Belt pulley for a robot's outer wrist drive tube, 400 a year. The belt is HTD 5M, 9 mm wide. It comes from a 20-tooth pulley with guide rims on both sides, and the tube must turn at 1/1.2 of the motor's speed with 0.96 N m. Distances run rearward from the rear face of the tube's own bearing (25 x 37 x 7 mm, its inner ring 28.8 mm across), which the pulley should press against. The tube is 25 mm across and ends at 12 mm, with two opposite flats, 24.2 across, centred at 8 mm. The belt runs from 14.5 to 23.5 mm. A second tube comes out of the first, and its ball bearing (17 x 26 x 5 mm) has to be held here, from 13 to 18 mm. Behind that bearing the second tube carries a hub of 26 mm.

A ratio of 1.2 to 20 teeth gives 24 teeth, 37.1 mm across the tips. The belt pulls with only about 50 N, so 7075 aluminium is ample; it is turned, and the tooth gaps are milled. The toothed part is 10 mm wide and has no rims, since the motor's pulley already guides the belt.

The second tube's bearing sits inside the teeth, where it takes no extra length. Its pocket is 26.03 mm, a gap for retaining compound, and 3.3 mm of metal remains under the tooth gaps. Behind the pocket the bore opens to 28 mm, 1 mm clear of the neighbour's hub all round, which leaves 2.3 mm under the gaps there.

Toward the front a 32 mm hub grips the tube, with two M3 set screws on its flats. Its last millimetre narrows to 28, so that it touches only the inner ring of the tube's bearing.

The part in CadQuery (millimetres):

```python
"""A4 pulley, for the outer tube. z runs forward from the rear face of the teeth; the brief's datum, the rear face of the tube's bearing, is at z = 24."""

import math
import cadquery as cq

BOND = 0.015
BELT_PITCH = 5
BELT_CORD = 0.57
LARGE_TEETH = 24
GROOVE = 3.2
GROOVE_DEPTH = 2.2
TEETH_WIDE = 10
A4_PULLEY = [
    (14, 0.3), (14.3, 0), (18.53, 0), (18.53, 10), (16, 10),
    (16, 22.5), (15.5, 23), (14, 23), (14, 24), (12.8, 24), (12.5, 23.7),
    (12.5, 11), (13 + BOND, 11), (13 + BOND, 5.8), (13.3 + BOND, 5.5), (14, 5.5),
]
SET_SCREW = 3
SET_SCREW_Z = 16
HUB = 32


def tip_radius(teeth):
    return teeth * BELT_PITCH / 2 / math.pi - BELT_CORD


def belt_grooves(teeth):
    """Round-bottomed slots that run out past the tips of the teeth."""
    return (
        cq.Workplane("XY")
        .polarArray(tip_radius(teeth) + GROOVE / 2, 0, 360, teeth)
        .slot2D(2 * GROOVE_DEPTH + GROOVE, GROOVE)
        .extrude(TEETH_WIDE)
    )


# One bore across the hub makes both set screw holes
set_screw_holes = (
    cq.Workplane("YZ", origin=(0, 0, SET_SCREW_Z))
    .circle(SET_SCREW / 2)
    .extrude(HUB / 2 + 1, both=True)
)

result = (
    cq.Workplane("XZ")
    .polyline(A4_PULLEY)
    .close()
    .revolve(360, (0, 0, 0), (0, 1, 0))
    .cut(belt_grooves(LARGE_TEETH))
    .cut(set_screw_holes)
)
```
